Six cables enter a robot's base side by side, and two equal jaws facing each other must grip them so that neither weight nor twist reaches the connectors. From the jaw's middle the cable centres lie at −21 mm (16 mm diameter), −9 (3 mm), 0 and 12 (9 mm each), and 24 and 33 (6 mm each); the pair stands on a shelf with M4 threads at −44 and +44 mm. The room is dry, each cable should be squeezed by about a tenth of its diameter without a sharp edge on its jacket, and 600 jaws are needed a year.

Each cable needs its own groove, because one flat jaw would grip only the 16 mm cable. I mill the jaw, 20 × 100 × 15 mm, from 6061 aluminium bar that starts 30 mm thick, because the 16 mm way reaches 23.8 mm above the jaw's underside.

The cable ways are drilled whole through the bar at full cable diameter. The bar is then faced down past their middles, which leaves each groove 0.45 of a diameter deep. Two jaws face to face leave 0.9 of the diameter, so the squeeze is set by the metal and not by the fitter's hand.

The deepest groove is 7.2 mm and leaves 7.8 mm beneath it. The thinnest web between grooves is 2.5 mm, before the mouths are chamfered. Those 0.8 mm chamfers at both ends protect the jackets where they enter and leave. The grooves' long edges are rounded by 0.5 mm, because the play of the screws lets one jaw shift 0.5 mm on the other, and a sharp edge would then press into the jackets. Between its mouths the thinnest web keeps a flat 1.7 mm wide.

Two 4.5 mm holes pass the M4 screws. The hole and groove positions still match when one jaw is turned over, so both jaws are the same piece.

The model, in CadQuery:

```python
"""Clamp jaw. Its grooved face lies on z = 0."""

import cadquery as cq

CLEAR = {3: 3.4, 4: 4.5, 5: 5.5, 6: 6.6, 8: 9, 10: 11, 14: 15.5, 16: 18}

CONDUIT_D, POWER_D, LEAD_D, EARTH_D = 16, 9, 6, 3  # the arm cable, the power cables of J1 and J2, the other leads, and earth wires
GROMMET_WAYS = {"arm": ((0, -11), CONDUIT_D), "shoulder power": ((13, 5.5), POWER_D), "shoulder encoder": ((-5, 15), LEAD_D), "waist power": ((-13, 5.5), POWER_D),
                "waist encoder": ((5, 15), LEAD_D), "earth": ((0, 4), EARTH_D)}
JAW = (20, 100, 15)
JAW_SQUEEZE = 0.1
JAW_MOUTH = 0.8
JAW_ROUND = 0.5  # of the grooves' long edges, as one jaw may shift this far on the other
JAW_WAYS = {"arm": -21, "earth": -9, "waist power": 0, "shoulder power": 12, "waist encoder": 24, "shoulder encoder": 33}
JAW_HOLES = [(0, -44), (0, 44)]


def groove(y, d):
    """A turned cutter along X, flared at 45 degrees to a mouth at each side of the jaw."""
    r, end, over = d / 2, JAW[0] / 2, 1
    flare = JAW_MOUTH + over
    return (
        cq.Workplane("XY", origin=(0, y, JAW_SQUEEZE * d / 2))
        .polyline([
            (-end - over, 0),
            (-end - over, r + flare),
            (-end + JAW_MOUTH, r),
            (end - JAW_MOUTH, r),
            (end + over, r + flare),
            (end + over, 0),
        ])
        .close()
        .revolve(360, (0, 0, 0), (1, 0, 0))
    )


jaw = (
    cq.Workplane("XY")
    .box(*JAW, centered=(True, True, False))
    .translate((0, 0, -JAW[2]))
)
for way, y in JAW_WAYS.items():
    jaw = jaw.cut(groove(y, GROMMET_WAYS[way][1]))

jaw = jaw.cut(
    cq.Workplane("XY", origin=(0, 0, -JAW[2] - 1))
    .pushPoints(JAW_HOLES)
    .circle(CLEAR[4] / 2)
    .extrude(JAW[2] + 2)
)
jaw = jaw.faces(">Z").edges("|X").edges("not(<Y or >Y)").fillet(JAW_ROUND)  # all but the bar's own two edges

result = jaw
```
